- Upright wall that carries a furnace's hot casing and the left half of its door gear; 1,500 a year.
- Datum: y back from the furnace's front, z up from the bench. Door arms swing 0.7 mm outside; the casing touches the inner face over y 78 to 282, z 172 to 398.
- Base: top at z 27.5, screws at y 110 and 260, 10 mm inside the outer face.
- Rail: underside at z 181, screw at y 58, 9 mm inside.
- Front frame: rear face at y 76, to be joined for good.
- Casing screws (y, z): (140 and 245, 177 and 393), (276, 215 and 355).
- M5 studs: pivots (158, 293), (158, 343); stop (182.7, 264.2); spring anchor (48, 146), pulled with 86 N at 20 mm from the face.
- M4 side-panel stud at (115, 393).
- The top cover rests on it at z 404.
- Controller: stay behind the line (12, 39) to (33, 137) and, where its board crosses the wall's plane, behind (23, 52) to (37, 121). Its bracket stands on the base just inside the wall, back to y 62.
- Pass 20 m³/h of air outward below z 170.

Nearly everything bolts to this wall, so I keep it one flat plate with its holes cut in one setting. That fixes the pivots, stop and spring anchor to each other. It is 1.5 mm stainless 304, laser-cut and bent.

Three 17 mm flanges turn inward: a foot on the base, a seat under the rail and a lap behind the front frame for the spot welds. The outer face stays clear for the moving links. Foot and seat have 3.2 mm pilot holes; the casing's screws pass through 4.5 mm holes.

Eleven upright slots of 70 x 8 mm lie between z 90 and 160. They open about 6,000 mm², so 20 m³/h passes at roughly 0.9 m/s. A horn at the front top rises to z 404 and props the cover. The front edge slopes back behind the controller, then steps forward round the spring anchor, with corners at (40, 145) and (40, 137). With a single corner there, at (47.6, 142), it would pass only 3.8 mm from the centre of the anchor's hole and leave 1.3 mm of metal; a pressed-in M5 stud needs about 7 mm from centre to edge, and this one holds the door spring. The two corners put the edge 8 mm from the centre, and still about 7 mm behind the controller's line.

The model, in CadQuery:

```python
"""Left wall."""

from math import cos, radians, sin
import cadquery as cq

HEIGHT = 405
FOOT_H = 25
SHEET, PLATE = 1, 1.5  # outer skins; base and casing walls
BASE_Z = FOOT_H + SHEET
BAY_Z = BASE_Z + PLATE
RAIL_TOP = 182
WALL_VENT, WALL_VENT_AT, WALL_VENT_PITCH, WALL_VENT_COUNT = (70, 8), (175, 125), 16, 11
CLEAR, PILOT = 4.5, 3.2  # holes for 4.2 tapping screws
AXIS_Z, CHAMBER = 285, (160, 140, 100)
WALL_X, WALL_TOP, FLANGE = 146, 398, 14
MUFFLE_H = 200
SEAL_Y, FRAME_Y, LINING = 68, 76, 60
CHAMBER_END = SEAL_Y + CHAMBER[1]
BACK_Y = CHAMBER_END + LINING
LINK_W = 20
OPEN = 26.5
PIVOT_Y = 158
PIVOT_Z = (293, 343)
STOP_D = 9.5
ANCHOR = (48, 146)
PANEL = cq.Plane(origin=(0, 3, 41), xDir=(1, 0, 0), normal=(0, -cos(radians(12)), sin(radians(12))))
FASCIA_SEAT = -22
BRACKET_END = 62
SIDES = (-1, 1)


def on_link(z, along, below, slope):
    """(y, z) of a point of the link that turns at height z, measured toward the door."""
    c, s = cos(radians(slope)), sin(radians(slope))
    return PIVOT_Y - along * c - below * s, z + along * s - below * c


FIXED_PINS = [(PIVOT_Y, z) for z in PIVOT_Z]
STOP_PIN = on_link(PIVOT_Z[0], -35, (LINK_W + STOP_D) / 2, OPEN)
WALL_SCREWS = [(136, y) for y in (110, 260)]
DECK_HOLES, DECK_RISE, PANEL_STUD_Y = (140, 245), 8, 115
DECK_SCREWS = [(y, AXIS_Z + s * (MUFFLE_H / 2 + DECK_RISE)) for s in SIDES for y in DECK_HOLES]
BACK_SCREWS = [(BACK_Y + DECK_RISE, AXIS_Z + s * 70) for s in SIDES]
RAIL_SCREWS = [(137, 58)]
PANEL_STUDS = [(PANEL_STUD_Y, AXIS_Z + MUFFLE_H / 2 + DECK_RISE)]

bend, inner, tab = 2 * PLATE, WALL_X - 17, RAIL_TOP - SHEET
low, high = (PANEL.toWorldCoords((0, v, FASCIA_SEAT - bend)).toTuple()[1:] for v in (3, 97))
front_y, rear_y, horn = FRAME_Y + bend, BACK_Y + FLANGE, HEIGHT - SHEET


def folded(plane, edge, way, length):
    """Flange with its outer face at edge, bent into the wall, which lies toward way."""
    return (
        plane.moveTo(inner, edge)
        .lineTo(WALL_X - bend, edge)
        .tangentArcPoint((WALL_X, edge + way * bend), relative=False)
        .lineTo(WALL_X, edge + way * 8)
        .lineTo(WALL_X - PLATE, edge + way * 8)
        .lineTo(WALL_X - PLATE, edge + way * bend)
        .tangentArcPoint((WALL_X - bend, edge + way * PLATE), relative=False)
        .lineTo(inner, edge + way * PLATE)
        .close()
        .extrude(length)
    )


wall = (
    cq.Workplane("YZ", origin=(WALL_X - PLATE, 0, 0))
    .polyline([
        low, (40, BAY_Z + bend), (rear_y, BAY_Z + bend), (rear_y, WALL_TOP), (front_y + 20, WALL_TOP), (front_y + 14, horn), (front_y, horn),
        (front_y, tab - bend), (10, tab - bend), (10, 158), (40, 145), (40, 137), high,  # steps forward round the spring anchor
    ])
    .close()
    .extrude(PLATE)
)
foot = folded(cq.Workplane("XZ", origin=(0, rear_y, 0)), BAY_Z, 1, rear_y - BRACKET_END - 4)
seat = folded(cq.Workplane("XZ", origin=(0, 70, 0)), tab, -1, 60)  # seat of the rail
lap = folded(cq.Workplane("XY", origin=(0, 0, 200)), FRAME_Y, 1, 185)  # lap of the front frame
wall = wall.union(foot).union(seat).union(lap)

# from the bay to the gap between the shells
vents = (
    cq.Workplane("YZ", origin=(WALL_X - PLATE, 0, 0))
    .center(*WALL_VENT_AT)
    .rarray(WALL_VENT_PITCH, 1, WALL_VENT_COUNT, 1)
    .slot2D(*WALL_VENT, angle=90)
    .extrude(PLATE)
)
wall = wall.cut(vents)

for spots, d in (
    (DECK_SCREWS + BACK_SCREWS, CLEAR),
    ([*FIXED_PINS, STOP_PIN, ANCHOR] + PANEL_STUDS, 5),
):
    wall = wall.cut(cq.Workplane("YZ", origin=(WALL_X - PLATE, 0, 0)).pushPoints(spots).circle(d / 2).extrude(PLATE))

for spots, z in ((WALL_SCREWS, BAY_Z), (RAIL_SCREWS, tab - PLATE)):
    wall = wall.cut(cq.Workplane("XY", origin=(0, 0, z)).pushPoints(spots).circle(PILOT / 2).extrude(PLATE))

result = wall.mirror("YZ")
```
